A 250 A moulded-case breaker needs a seat between two steel rails in a panel board. Datum: the breaker's centre, x right, y up; depths are from the wall.

- The breaker's back lies at depth 44. One M4 screw holds it at x −17.5, y 63, in a square weld nut, 7 across flats and 3.5 high, on the back of the seat. Its lower end is held by the copper bars on its terminals.
- The rails' inner faces stand at x ±66, from depth 36 to 62, and end at y 74. The seat is welded to them.
- Live bars end at y −63; keep at least 7 mm of air.
- Breaker and hand press toward the wall with 100 N.
- Room behind the seat: down to depth 3.
- Dry indoor air.
- Quantity: 2,000 a year.

The seat spans 132 mm from rail to rail, so bending under the hand decides its section. I fold a shallow channel from 1.5 mm DC01, with a flat top 90 mm long and two edges 14 mm deep. Taking 100 N at mid-span, the moment is 100 × 132 / 4 = 3,300 N·mm. The two edges alone have 98 mm³, which gives 34 MPa.

The edges point toward the wall, so the face under the breaker stays flat. They also give the welds more length on the rails.

The seat runs from the rails' upper ends at y 74 down to y −16. That carries the upper screw and the breaker's middle, and stays 47 mm from the live bars. The single hole is 4.5 mm for the M4 screw. Cutting by laser and two bends make it, in the same sheet as the chassis's pan; the rails are thinner, 1 mm.

The model, in OpenSCAD:

```openscad
// Main seat. The origin is the middle of the face under the breaker: 29 above the breaker's centre, at depth 44.
// x points right, y up and z out of the wall. Sizes named _Z are heights above the bottom of the panel board.

$fn = 96;

T = 1.5;
BEND_R = 1;
M4_CLEAR = 4.5;
PAN_Z = 240;
RAIL_L = 364;
RAIL_WEB = 66;
SEAT_L = 90;
SEAT_EDGE = 14;
SEAT_Z = PAN_Z + (RAIL_L - SEAT_L) / 2;
// 250 A frame: terminals 144 apart and 24 above its back, M4 fixings 35 x 126, 92 over its toggle
MAIN_Z = 348;
POLE_PITCH = 35;
MAIN_FIXING = [-POLE_PITCH / 2, MAIN_Z + 126 / 2 - SEAT_Z];
eps = 0.01;

// A rectangle that hangs under y = 0, with its two top corners rounded.
module round_top(width, height, radius) {
    hull() {
        for (side = [-1, 1])
            translate([side * (width / 2 - radius), -radius])
                circle(radius);
        translate([-width / 2, -height])
            square([width, height - radius]);
    }
}

// The section of a bent sheet: a U that hangs under y = 0.
module channel(width, height, t = T, radius = BEND_R) {
    difference() {
        round_top(width, height, radius + t);
        translate([0, -t])
            round_top(width - 2 * t, height - t + eps, radius);
    }
}

difference() {
    rotate([90, 0, 90])
        linear_extrude(height = 2 * RAIL_WEB, center = true)
            channel(SEAT_L, SEAT_EDGE);
    translate([MAIN_FIXING[0], MAIN_FIXING[1], -T - eps])
        cylinder(h = T + 2 * eps, d = M4_CLEAR);
}
```
